Background: a generator's exhaust pipe is bolted to a bellows at one end and to the silencer's inlet at the other. Each stainless pipe end there needs a flange.

- Pipe: 101.6 outside, 3.6 wall; it ends 3 mm short of the joint's face.
- Mating face: either the bellows' flange, 170 across and 10 thick, or another copy of this part.
- Bolts: four M10 on a circle of 140, the first at 45°, with heads 16 across flats.
- A 2 mm graphite gasket lies between.
- Gas: about 520 °C at 0.07 bar; the line heats and cools daily.
- One length of bolt should serve both joints.
- 1,200 a year.

Gas pressure is slight here; heat and a flat face decide. Stainless 304 matches the pipe, so both grow alike and weld without trouble. The part is a plain disc, and the laser cuts its outline, bore and holes in one go.

It is 10 mm thick, the same as the bellows' flange. Either joint is then 10 + 2 + 10 = 22 mm through, and one bolt length fits both.

The bore is 102, which lets the 101.6 pipe slide in with 0.2 mm all round. As the pipe stops 3 mm back, an inner weld can lie below the sealing face.

Four 11 mm holes on the 140 circle leave 9.5 mm to the 170 rim and 13.5 mm to the bore. Bolt heads stay about 10 mm off the pipe, room for the outer weld.

The part in FreeCAD (millimetres):

```python
"""Pipe flange."""

import math

import FreeCAD as App
import Part
from FreeCAD import Vector

CLEAR = {4: 4.5, 5: 5.5, 6: 6.6, 8: 9, 10: 11, 12: 13.5, 16: 17.5}
EXHAUST_D = 101.6
PIPE_FLANGE = 170
PIPE_FLANGE_T = 10
PIPE_BOLTS = (140, 4, 45)


def polar(r, angle):
    return r * math.cos(math.radians(angle)), r * math.sin(math.radians(angle))


def circle_of(d, count, start=0):
    return [polar(d / 2, start + 360 * k / count) for k in range(count)]


def make_pipe_flange(t=PIPE_FLANGE_T):
    """Or its gasket."""
    flange = Part.makeCylinder(PIPE_FLANGE / 2, t)
    holes = [Part.makeCylinder((EXHAUST_D + 0.4) / 2, t)]
    holes += [Part.makeCylinder(CLEAR[10] / 2, t, Vector(u, v, 0)) for u, v in circle_of(*PIPE_BOLTS)]
    return flange.cut(holes)


result = make_pipe_flange()
Part.show(result)
```
